What it does: carries the tilting holder of an action camera on a quadcopter's roof and softens knocks.
- Datum: the roof's upper face, z = 0; x aft, y right.
- Hinge axis along y through x = -74, z = 8.5, for an M5 bolt with a lock nut on the right.
- The holder has two fingers, each 3 thick, from 1.6 to 4.6 either side of the centreline, ending in a radius of 7.5.
- Roof holes for M3 screws: (-91, ±14.5) and (-54, ±12.5). These screws also hold the roof down and must stay tight.
- Camera and holder, 180 g, act 35 above the hinge; at 8 g that is 14 N.
- Tilt wanted: level to 20 degrees up, clamped by the bolt.
- Room: x = -99 to -36.
- Crashes, wet grass. One per aircraft, 4,000 a year.

A camera mount that is crashed should bend and come back, so it is moulded in TPU. TPU creeps under a screw head, though, and these screws also hold the roof. Each one therefore passes a steel sleeve, pressed into a 4.9 mm hole, that stands on the roof and carries the clamp.

Three fingers take the holder's two. The gaps are 3.2 wide for fingers of 3, and the bolt closes them. The holder needs 14 x 35 = 490 N mm; four faces at a mean radius of 5 mm give that with about 61 N of bolt force at a friction of 0.4.

The plate is 3 thick. Under the gaps it is hollowed to a radius of 7.7, so the holder's round ends turn freely; 0.8 mm of floor remains there. The screws lie in open seats 2.4 above the roof. On the right a round recess of 6.5 radius admits a socket spanner to the nut. Fingers and plate edges have draft, and a slide in the mould forms the bolt's hole.

The model, in build123d:

```python
"""Camera base."""

import math
from build123d import *

PLATE_T, ARM_T, TOP_T, POST_H = 3, 6, 2, 23
BOTTOM_Z = 6
ARM_Z = BOTTOM_Z + PLATE_T
MIDDLE_Z = ARM_Z + ARM_T
FLOOR_Z = MIDDLE_Z + PLATE_T
TOP_Z = FLOOR_Z + POST_H
ROOF_Z = TOP_Z + TOP_T
FRONT_POST = (-54, 12.5)
SLEEVE_L = 2.4
SLEEVE_FLANGE = 6.5
SLEEVE_HOLE = 4.9
CHEEK_Y, CHEEK_T = 12, 5
CHEEK_SCREW_Y = CHEEK_Y + CHEEK_T / 2
CHEEK_TOP_X = -91
HINGE = (-74, 51.5)
HINGE_HOLE = 5.2
MOUNT_T, MOUNT_SEAT, FINGER_T, FINGER_PLAY, OUTER_FINGER, NUT_ROOM = 3, SLEEVE_L, 3, 0.1, 8.5, 6.5
MOUNT_FINGER_R = 7
HOLDER_FINGER_R = 7.5
DRAFT = 1
UP = (Align.CENTER, Align.CENTER, Align.MIN)


def outline(corners, radius=0):
    """A face inside the corners (x, y) or (x, y, radius)."""
    if sum(a[0] * b[1] - a[1] * b[0] for a, b in zip(corners, corners[1:] + corners[:1])) < 0:
        corners = corners[::-1]
    radii = [c[2] if len(c) > 2 else radius for c in corners]
    with BuildLine() as line:
        if any(radii):
            FilletPolyline(*[c[:2] for c in corners], radius=radii, close=True)
        else:
            Polyline(*[c[:2] for c in corners], close=True)
    return Face(line.wire())


def both_halves(half):
    return half + [(x, -y, *r) for x, y, *r in reversed(half)]


def pairs(*places):
    return [(x, side * y) for x, y in places for side in (-1, 1)]


def side_view(y):
    """The plane at y on which sketches read (x, z); it faces left."""
    return Plane.XZ.offset(-y)


CHEEK_TOPS = pairs((CHEEK_TOP_X, CHEEK_SCREW_Y))


def finger_profile(radius, front, back, level):
    """A round eye at the origin with tangents to a root from front to back."""
    side = math.copysign(1, level)
    with BuildSketch() as sketch:
        touch = []
        for x, way in ((front, side), (back, -side)):
            angle = math.atan2(level, x) + way * math.acos(radius / math.hypot(x, level))
            touch.append((radius * math.cos(angle), radius * math.sin(angle)))
        with BuildLine():
            Polyline(touch[0], (front, level), (back, level), touch[1])
            ThreePointArc(touch[1], (0, -side * radius), touch[0])
        make_face()
    return sketch.face()


x, z = HINGE[0], HINGE[1] - ROOF_Z
gap = FINGER_T + 2 * FINGER_PLAY
lean = (z + MOUNT_FINGER_R - MOUNT_T) * math.tan(math.radians(DRAFT / 2))
with BuildPart() as fingers:
    with BuildSketch(Plane.YZ.offset(x)):
        for y0, y1 in ((-OUTER_FINGER, -FINGER_T / 2 - gap), (-FINGER_T / 2, FINGER_T / 2), (FINGER_T / 2 + gap, OUTER_FINGER)):
            add(outline([(y0 - lean / 2, MOUNT_T), (y1 + lean / 2, MOUNT_T), (y1 - lean / 2, z + MOUNT_FINGER_R), (y0 + lean / 2, z + MOUNT_FINGER_R)]))
    extrude(amount=15, both=True)
    with BuildSketch(Plane.XZ), Locations((x, z)):
        add(finger_profile(MOUNT_FINGER_R - 0.1, -9, 11, MOUNT_T - z))
    extrude(amount=15, both=True, mode=Mode.INTERSECT)
with BuildPart() as base:
    with BuildSketch():
        add(outline(both_halves([(-93, 8, 3), (-95, 11.5, 1), (-95, 18, 2), (-86, 18, 2), (-81, 14, 3), (-64, 13, 3), (-59, 16.5, 2), (-49.5, 16.5, 2), (-49.5, 9, 1), (-54, 5, 2)])))
    extrude(amount=MOUNT_T, taper=5)
    add(fingers.part)
    screws = CHEEK_TOPS + pairs(FRONT_POST)
    with BuildSketch(Plane.XY.offset(MOUNT_SEAT)):  # the screws lie in open seats
        with Locations(*[(a + math.copysign(2, a - x), b + math.copysign(2, b)) for a, b in screws]):
            RectangleRounded(SLEEVE_FLANGE + 4.3, SLEEVE_FLANGE + 4.3, 3)
    extrude(amount=MOUNT_T, mode=Mode.SUBTRACT)
    with Locations(*screws):
        Cylinder(SLEEVE_HOLE / 2, MOUNT_T, align=UP, mode=Mode.SUBTRACT)
    for y in (-(FINGER_T + gap) / 2, (FINGER_T + gap) / 2):  # the slots' floors clear a standard finger
        with BuildSketch(side_view(y)), Locations((x, z)):
            Circle(HOLDER_FINGER_R + 0.2)
        extrude(amount=(gap - lean) / 2, both=True, mode=Mode.SUBTRACT)
    with BuildSketch(side_view(OUTER_FINGER + lean / 2)), Locations((x, z)):  # room for a socket spanner on the nut
        Circle(NUT_ROOM)
    extrude(amount=-10, mode=Mode.SUBTRACT)
    with BuildSketch(side_view(15)), Locations((x, z)):
        Circle(HINGE_HOLE / 2)
    extrude(amount=30, mode=Mode.SUBTRACT)

result = base.part
```
